Two moulded switch poles and a drive case stand side by side, and two long screws on a diagonal clamp them into one body. Please design the screw.

Start from the left face of the stack. The head's seat is 0.8 mm below that face, in a round recess 9 mm across with a 4.5 mm hole. The holes through the stack narrow to 4.2 mm. A bought self-locking M4 nut, 5 mm high, sits in a hexagon pocket with its near face at 54.5 mm. Behind it is free room to 65 mm. The head may stand proud: the body is 83 mm wide and the customer allows 95.

The parts are glass-filled polyamide, which creeps under pressure. The screw carries clamping load only, and no figure is set for it. It is driven from the left on the assembly line and sits in a dry cabinet. Annual quantity: 60,000.

The stack decides the length. From seat to nut is 54.5 - 0.8 = 53.7 mm, and the nut takes 5 more. At 60 mm under the head, the tip stands 1.3 mm out of the nut, so its locking part is fully engaged.

ISO 7045 lists M4 pan head screws only up to 40 mm long, so it is made for us. Cold heading suits it: the head is upset with its cross recess, and the thread is rolled. The steel is a soft heading grade, zinc plated.

Only the last 12 mm is threaded. The thread starts 5.7 mm before the nut, which leaves room to tighten as the plastic parts settle. The rest is a plain 4 mm shank that slides through the 4.2 mm holes.

The head is 8.4 mm across, nearly filling its recess, to spread the load on the plastic. It bears on 0.785 x (8.4² - 4.5²) = 39 mm², so each 100 N of clamping presses with about 2.5 MPa. It is 2.5 mm high and stands 1.7 mm proud, well within the width allowed.

CAD program (FreeCAD, mm):

```python
"""Stack screw.

Z = 0 is the head's seat, 0.8 mm below the left face of the stack; the shank runs into the stack along -Z.
"""

import FreeCAD as App
import Part
from FreeCAD import Vector

STACK_LENGTH = 60


def turned(*points):
    section = [Vector(x, 0, z) for x, z in points]
    face = Part.Face(Part.makePolygon(section + section[:1]))
    return face.revolve(Vector(0, 0, 0), Vector(0, 0, 1), 360)


STACK_HEAD = [(2, 0), (4.2, 0), (4.2, 1.2), (3.8, 2), (2.8, 2.5), (0, 2.5)]
RECESS = [
    App.Rotation(Vector(0, 0, 1), angle).multVec(Vector(x, y, STACK_HEAD[-1][1]))
    for angle in range(0, 360, 90)
    for x, y in ((2, -0.5), (2, 0.5), (0.6, 0.6))
]
RECESS_DEPTH = 1.6

# M4, longer than standard pan head screws
screw = turned((0, -STACK_LENGTH), (2, -STACK_LENGTH), *STACK_HEAD)
recess = Part.Face(Part.makePolygon(RECESS + RECESS[:1]))
screw = screw.cut(recess.extrude(Vector(0, 0, -RECESS_DEPTH)))

result = screw
Part.show(result)
```
